Chassis of a battery horse-and-coach toy; 100,000 a year. Datum: x forward from the rear axle, y from the centre line, z from the floor, in mm.
- Coach body: lower edge at z 36, x -38 to 103, 70 wide. Its 5 mm screw bosses end at z 25.6 (x -19.7, y ±23.3) and z 37.9 (x 88, y ±26).
- Four free-turning wheels, bore 8.7, hubs from y 35.5 to 44.4, axes at x 0, z 28 and x 65, z 22.5. One may carry 70 N.
- Three AA cells crosswise at x -5.5, 9.5 and 24.5, z 30.1, between contact plates 0.4 thick with their backs at y ±28.2; door 48.6 x 59.6 below, face at z 21, held by two tabs behind (y ±17.6), a latch in front (y 15) and a screw (x 37.3, y -20.5).
- Swivelling drive at x 73: 36.8 disc, its top at z 22, inside a guard ring of 41 bore.
- Seats: gearbox x 53 and 90, y ±15.5, z 28.5; switch x 44.8 and 59.8, y 24.3, z 28; sound board x 2 and 28, y 0, z 44.3.
- Speaker, 27 across, at x -17.5, z 41, facing down.

Coach, wheels, cells and drive all hang on this part, so I want it in one shot: ABS, injection moulded as an open tray with 1.5 mm walls, parted at the rim, with a step down to the axis of each wheel's stub.

Through axles are impossible. At x 0, z 28 a rod would pass through the first cell, and at x 65, z 22.5 it would cut into the top of the swivel's disc. Each wheel therefore gets a moulded stub, 8.4 across, slotted 2.6 wide so that its two barbed prongs close as the hub snaps on. With 70 N at the hub's middle, 4.75 mm from the pad, the slotted root sees about 12 MPa, which ABS takes.

The battery bay is a box standing on the floor, with ribs between the cells and grooves for the contacts. A 38 mm opening clears the swivel's disc, and the collar round it, 40.9 across, takes the guard ring. A duct rises from ten sound holes to the speaker's rim and parts its front from its back. Bosses bring switch, gearbox and board to their heights.

The part in CadQuery (millimetres):

```python
"""Floor pan."""

import math
import cadquery as cq

Y = cq.Vector(0, 1, 0)
Z = cq.Vector(0, 0, 1)
SIDES = (1, -1)
WALL = 1.5
DRAFT = 1
PLAY = 0.1
SCREW_D = 2.3
PILOT_D, CLEAR_D, HEAD_BORE, BOSS_D, POST_D = 1.8, 2.5, 5, 5, 7.6
SEAT, SOCKET = 1.4, 1.5  # the floor under a screw head; the socket that centres the mating boss
PAN_Z, RIM_Z, PAN_HALF = 21, 36, 34.4
PAN_REAR, PAN_CORNER, PAN_NOSE, LIP_X, LIP_T, BILGE_R = -32, 88.5, 102.5, -37.5, 2.2, 5.5
FLOOR_Z = PAN_Z + WALL
PAN_SCREWS = [(x, s * y, z) for x, y, z in ((-19.7, 23.3, 24.2), (88, 26, 36.5)) for s in SIDES]  # under the heads
SOUND_X, SOUND_PITCH, SOUND_D = -20.3, (4.5, 5.1), 1.6
PACK_X, PACK_D = 43, 5  # boss for the screw that holds the toy in its box
BAY_X, DOOR_L, DOOR_W, DOOR_T, DOOR_GAP = 9.5, 49, 60, 1.6, 0.2
BAY_L, BAY_W, BAY_H = 45.6, 57, 15
LEDGE_Z = PAN_Z + DOOR_T
BAY_TOP = LEDGE_Z + BAY_H + WALL
CELL_PITCH = 15
EAR_AT, EAR_R, EAR_SINK = (27.8, -20.5), 3.3, 2.2  # the door's screw ear, from its middle; how deep the head lies
CAPTIVE_L = 10
CAPTIVE_THREAD = 4.5
EAR_H = EAR_SINK + CAPTIVE_L - CAPTIVE_THREAD
LATCH_Y = 15
LATCH_W = 11
LATCH_SPAN = 6.8
DIMPLE_D = 10
TAB_Y = 17.6
TAB_W = 5
TAB_L = 2.2
CONTACT_W = 11
CONTACT_Y = 28.2
FOLD_X = 3
LUG_W = 2.5
CHEEK_Y = CONTACT_Y - 2.2  # the cheeks keep a reversed cell off the plus button
LUG_X = -3
CONTACTS = [(BAY_X + s * x, s, n) for x, n in ((CELL_PITCH, 1), (-CELL_PITCH / 2, 2)) for s in SIDES]  # x, end of the bay, cells
REAR_R = 28
WHEEL_Y = 36.4
REAR_AXLE, FRONT_AXLE = (0, REAR_R), (65, 22.5)
STUB_D, STUB_SLOT, STUB_BARB, STUB_HEAD, PAD_Y, PAD_W = 8.4, 2.6, 0.65, 2.2, 35.2, 14
HUB_OUT = 2.4
WEB_AT = 4.1
SADDLE_Y = 27
SWIVEL_X = 73
RING_D = 44
COLLAR_H = 6
OPENING_D = 38
FOOT_Z = 28.5
FOOT_Y = 15.5
FEET_X = (53, 90)
SWITCH_X, SWITCH_Y, SWITCH_Z, SWITCH_TRAVEL, SWITCH_HOLES, KNOB_W = 52.3, 24.3, 28, 3, 15, 3.6
SPEAKER_X = -17.5
SPEAKER_Z = 41
SPEAKER_D = 27
DUCT_D = 25
DUCT_WALL = 1
BOARD_X = 15
BOARD_Z = 44.3
BOARD_HOLES = 26


def tan(degrees):
    return math.tan(math.radians(degrees))


def about(middle, size):
    return middle - size / 2, middle + size / 2


def level(z):
    return cq.Plane.XY((0, 0, z))


def side_plane(y=0):
    """The side view at y: x to the right, z up, facing -y."""
    return cq.Plane.XZ((0, y, 0))


def group(solids):
    """Several solids on one stack."""
    stack = cq.Workplane("XY")
    for solid in solids:
        stack.add(solid)
    return stack


def outline(plane, points):
    """A closed wire through corners (u, v) and arcs (u, v on the arc, u, v at its end)."""
    path = cq.Workplane(plane).moveTo(*points[-1][-2:])
    for p in points:
        path = path.threePointArc(p[:2], p[2:]) if len(p) == 4 else path.lineTo(*p)
    return path.wire()


def prism(plane, points, length, draft=DRAFT):
    """An outline extruded from a plane; it narrows by the draft."""
    profile = outline(plane, points)
    if draft < 0:
        start = profile.val()
        end = start.offset2D(abs(length) * tan(-draft), "intersection")[0].translate(plane.zDir * length)
        return cq.Workplane(obj=cq.Solid.makeLoft([start, end], True))
    return profile.extrude(length, taper=draft)


def pad(plane, u, v, length, draft=DRAFT):
    """A rib, pad or pocket that spans u and v on the plane."""
    (u0, u1), (v0, v1) = sorted(u), sorted(v)
    return prism(plane, [(u0, v0), (u1, v0), (u1, v1), (u0, v1)], length, draft)


def peg(at, way, d, length, draft=0):
    """A round boss, pin or hole, d across where it starts; it narrows by the draft."""
    if draft:
        return cq.Solid.makeCone(d / 2, d / 2 - length * tan(draft), length, cq.Vector(at), way)
    return cq.Solid.makeCylinder(d / 2, length, cq.Vector(at), way)


def screw_seat(at, way, depth):
    """Counterbore, clearance hole and centring socket for a screw whose head bears at `at` and which points along `way`."""
    at = cq.Vector(at)
    return [peg(at, -way, HEAD_BORE, depth, -0.8), peg(at, way, CLEAR_D, SEAT), peg(at + way * SEAT, way, BOSS_D + 2 * PLAY, SOCKET + 0.2, -2)]


def pilot(at, way, depth):
    """The hole in which a screw forms its thread, with a lead-in."""
    x_dir = cq.Vector(1, 0, 0)
    return (
        cq.Workplane(cq.Plane(at, x_dir, x_dir.cross(way)))
        .polyline([(0, 0), (SCREW_D / 2, 0), (PILOT_D / 2 + 0.04, 0.4), (PILOT_D / 2 + 0.04 - depth * tan(0.8), depth), (0, depth)])
        .close()
        .revolve(360, (0, 0, 0), (0, 1, 0))
    )


def pan_plan():
    return [(PAN_REAR, -PAN_HALF), (PAN_CORNER, -PAN_HALF), (PAN_NOSE, 0, PAN_CORNER, PAN_HALF), (PAN_REAR, PAN_HALF)]


def pan_form(inset):
    """The pan's outside, or with an inset the room in it."""
    plan = outline(level(RIM_Z), pan_plan())
    if inset:
        plan = plan.offset2D(-inset, "intersection")
    form = plan.extrude(PAN_Z + inset - RIM_Z, taper=1.5)
    form = form.faces("<Z").edges("<X or >X").fillet(BILGE_R - inset)
    if not inset:
        for side in ("<Y", ">Y"):
            form = form.faces(side).edges().filter(lambda e: e.Center().z < RIM_Z - 1).fillet(1)
    return form


def pin_pad(z):
    """The pad over a split pin widens upward, so that the mould's halves shut on a slope."""
    half, flare = PAD_W / 2, (RIM_Z - z) * tan(4)
    return [(-half, z), (half, z), (half + flare, RIM_Z), (-half - flare, RIM_Z)]


def split_pin(z):
    """A stub axle on the left side: two barbed prongs with a round root, and the pad that the wheel's hub runs against."""
    root, neck, r = PAN_HALF - 1, WHEEL_Y + WEB_AT + WALL + HUB_OUT + 0.3, STUB_SLOT / 2
    slot = [(r, neck + STUB_HEAD), (-r, neck + STUB_HEAD), (-r, PAD_Y + 0.1 + r), (0, PAD_Y + 0.1, r, PAD_Y + 0.1 + r)]
    return (
        prism(side_plane(root), pin_pad(z), -3, 0)
        .intersect(pad(level(z), about(0, 2 * PAD_W), (0, PAD_Y), RIM_Z - z, 0.6))
        .union(group([peg((0, root, z), Y, STUB_D, neck - root), *(peg((s * STUB_BARB, neck, z), Y, STUB_D - PLAY, STUB_HEAD, 20) for s in SIDES)]))
        .cut(group([prism(level(z), slot, s * STUB_D / 1.8, -DRAFT) for s in SIDES]))
    )


def saddle(inset):
    """The half-round bulge that carries the left front pin below the pan's floor."""
    r, z = PAD_W / 2 - inset, FRONT_AXLE[1] + inset / 10
    span = (SADDLE_Y + inset, PAN_HALF - 2 if inset else PAD_Y)
    return prism(side_plane(0), [(r, z), (0, z - r, -r, z)], -2 * PAN_HALF, 0).intersect(pad(level(z), about(0, 2 * PAD_W), span, -PAD_W))


def each_side(x, solid):
    return [solid.rotate((0, 0, 0), (0, 0, 1), turn).translate((x, 0, 0)) for turn in (0, 180)]


def ear_outline(gap):
    x, y, r, root = *EAR_AT, EAR_R + gap, DOOR_L / 2 - 0.3 - gap / 2
    return [(root, y - r), (x, y - r), (x + r, y, x, y + r), (root, y + r)]


def contact_width(cells):
    return CONTACT_W + (cells - 1) * CELL_PITCH


def bay_room():
    """The room for the cells, with ribs between them and a groove for each contact"""
    roof = LEDGE_Z + BAY_H
    room = (
        pad(level(LEDGE_Z), about(BAY_X, BAY_L), about(0, BAY_W), BAY_H)
        .cut(group([pad(level(roof), about(BAY_X + s * CELL_PITCH / 2, WALL), about(0, 36), -4) for s in SIDES]))
        .cut(group([pad(level(roof), about(x, contact_width(n) + 2.6), (s * CHEEK_Y, s * BAY_W), -BAY_H, 0.5) for x, s, n in CONTACTS]))
    )
    for x, s, cells in CONTACTS:
        room = room.union(group([
            pad(level(roof), about(x, contact_width(cells) + 0.1), (s * (CONTACT_Y - 0.9), s * CONTACT_Y), -BAY_H, -0.5),
            pad(level(roof), about(x, contact_width(cells) - 2.4), (s * (CHEEK_Y - 0.5), s * (CONTACT_Y - 0.5)), -BAY_H, -0.5),
        ]))
    return room.union(group([
        pad(level(roof), about(x + s * at, LUG_W + 0.3), (s * (CONTACT_Y - 0.9), s * CONTACT_Y), WALL, 0)
        for x, s, n in CONTACTS for at in (FOLD_X, LUG_X)[:3 - n]
    ]))


def sound_duct():
    """A tube from the floor round the sound holes up to the speaker's rim, which four ribs centre"""
    height, r = SPEAKER_Z - FLOOR_Z + 0.5, SPEAKER_D / 2 + PLAY
    rib = pad(level(SPEAKER_Z + 2), (r - 0.6, r + 1.2), about(0, 1), -height - 2, -DRAFT)
    duct = (
        cq.Workplane(obj=peg((0, 0, SPEAKER_Z), -Z, DUCT_D + 2 * DUCT_WALL, height, -DRAFT))
        .union(group([rib.rotate((0, 0, 0), (0, 0, 1), turn) for turn in range(45, 360, 90)]))
        .cut(group([peg((0, 0, SPEAKER_Z), -Z, DUCT_D, height, 0.8), peg((0, 0, SPEAKER_Z), Z, 2 * r, 2, -5)]))
    )
    inside = pan_form(WALL / 2).union(pad(level(RIM_Z), about(SPEAKER_X, 2 * DUCT_D), about(0, 2 * DUCT_D), BAY_H, 0))
    return inside.intersect(duct.translate((SPEAKER_X, 0, 0)))


door, door_front = cq.Plane.XY((BAY_X, 0, PAN_Z)), BAY_X + DOOR_L / 2
ear = (BAY_X + EAR_AT[0], EAR_AT[1], PAN_Z + EAR_H)
posts = [(x, y, z + SEAT + SOCKET) for x, y, z in PAN_SCREWS]
bosses = [(x, s * FOOT_Y, FLOOR_Z, FOOT_Z) for x in FEET_X for s in SIDES]  # for gearbox, switch and board
bosses += [(SWITCH_X + s * SWITCH_HOLES / 2, SWITCH_Y, FLOOR_Z, SWITCH_Z) for s in SIDES]
bosses += [(BOARD_X + s * BOARD_HOLES / 2, 0, BAY_TOP, BOARD_Z) for s in SIDES]

tie = pad(level(PAN_Z), (0, POST_D), about(0, BOSS_D + 1), RIM_Z - PAN_Z)
room = pan_form(WALL).union(group(each_side(FRONT_AXLE[0], saddle(WALL))))
room = room.cut(group(
    [tie.rotate((0, 0, 0), (0, 0, 1), math.copysign(37, y)).translate((x, y, 0)) for x, y, _ in PAN_SCREWS[2:]]  # ties to the nose
    + [peg((x, y, min(top, RIM_Z)), -Z, POST_D, RIM_Z - PAN_Z, -DRAFT) for x, y, top in posts]
))

pan = pan_form(0).union(group([
    pad(level(RIM_Z), (LIP_X, PAN_REAR + 1), about(0, 2 * PAN_HALF), -LIP_T, 1.5),
    *each_side(FRONT_AXLE[0], saddle(0)),
]))
pan = pan.cut(room)
pan = pan.union(group([pin for x, z in (REAR_AXLE, FRONT_AXLE) for pin in each_side(x, split_pin(z))]))

# Battery bay, with the ledge, latch slot and screw pocket of its door
bay = (
    cq.Workplane("XY", origin=(BAY_X, 0, LEDGE_Z))
    .placeSketch(cq.Sketch().rect(BAY_L + 2.8, BAY_W + 2.8).vertices().fillet(1).reset())
    .extrude(BAY_TOP - LEDGE_Z, taper=DRAFT)
)
pan = pan.union(group([
    pad(level(FLOOR_Z - 0.5), about(BAY_X, DOOR_L + 2 * WALL), about(0, 2 * PAN_HALF - 2), DOOR_T + 0.5),
    pad(level(FLOOR_Z - 0.5), (door_front, door_front + LATCH_SPAN + DIMPLE_D / 2 + WALL), about(LATCH_Y, LATCH_W + 4), DOOR_T + 0.5),
    bay,
    prism(cq.Plane.XY((BAY_X, 0, PAN_Z + 1)), ear_outline(WALL), EAR_H + 0.5),
    peg(ear, Z, BOSS_D, CAPTIVE_THREAD + 2, DRAFT),
]))
pan = pan.union(group(
    [peg((x, y, RIM_Z), Z, POST_D, top - RIM_Z) for x, y, top in posts[2:]]
    + [peg((x, y, top), -Z, BOSS_D, top - foot + 0.2, -DRAFT) for x, y, foot, top in bosses]
    + [
        peg((PACK_X, 0, PAN_Z), -Z, PACK_D, 1.5, 3),
        peg((PACK_X, 0, FLOOR_Z), Z, PACK_D, 3, DRAFT),
        sound_duct(),
        peg((SWIVEL_X, 0, PAN_Z), -Z, RING_D - 2 * WALL - PLAY, COLLAR_H, DRAFT),  # the guard ring is bonded on this collar
    ]
))
pan = pan.cut(group([
    pad(door, about(0, DOOR_L), about(0, DOOR_W), DOOR_T, 0).edges("|Z").fillet(1.2),
    prism(door, ear_outline(DOOR_GAP), EAR_H, DRAFT),
    pilot(ear, Z, CAPTIVE_THREAD + 0.8),
    bay_room(),
]))
pan = pan.cut(group([
    pad(level(PAN_Z), (door_front - 0.2, door_front + LATCH_SPAN + DOOR_GAP), about(LATCH_Y, LATCH_W + 0.8), 2 * DOOR_T, 0),
    peg((door_front + LATCH_SPAN, LATCH_Y, PAN_Z), Z, DIMPLE_D, 1.2, 45),  # a dimple for the fingernail
    *(pad(level(FLOOR_Z), (BAY_X - DOOR_L / 2 - TAB_L - 1, BAY_X - BAY_L / 2 + 1), about(s * TAB_Y, TAB_W + 0.6), DOOR_T, 0) for s in SIDES),
]))
pan = pan.cut(group(
    [hole for x, y, z in PAN_SCREWS for hole in screw_seat((x, y, z), Z, z - PAN_Z)]
    + [pilot((x, y, top), -Z, top - foot + 0.6) for x, y, foot, top in bosses]
    + [
        pilot((PACK_X, 0, PAN_Z - 1.5), Z, 4.8),
        peg((SWIVEL_X, 0, FLOOR_Z), -Z, OPENING_D, COLLAR_H + WALL, DRAFT),
        pad(level(PAN_Z), about(SWITCH_X, KNOB_W + SWITCH_TRAVEL + 0.8), about(SWITCH_Y, KNOB_W + 0.5), WALL, 0),
    ]
))
pan = pan.cut(
    cq.Workplane("XY", origin=(SOUND_X, 0, PAN_Z))
    .rarray(*SOUND_PITCH, 2, 5)
    .circle(SOUND_D / 2)
    .extrude(WALL + 0.1, both=True)
)

result = pan
```
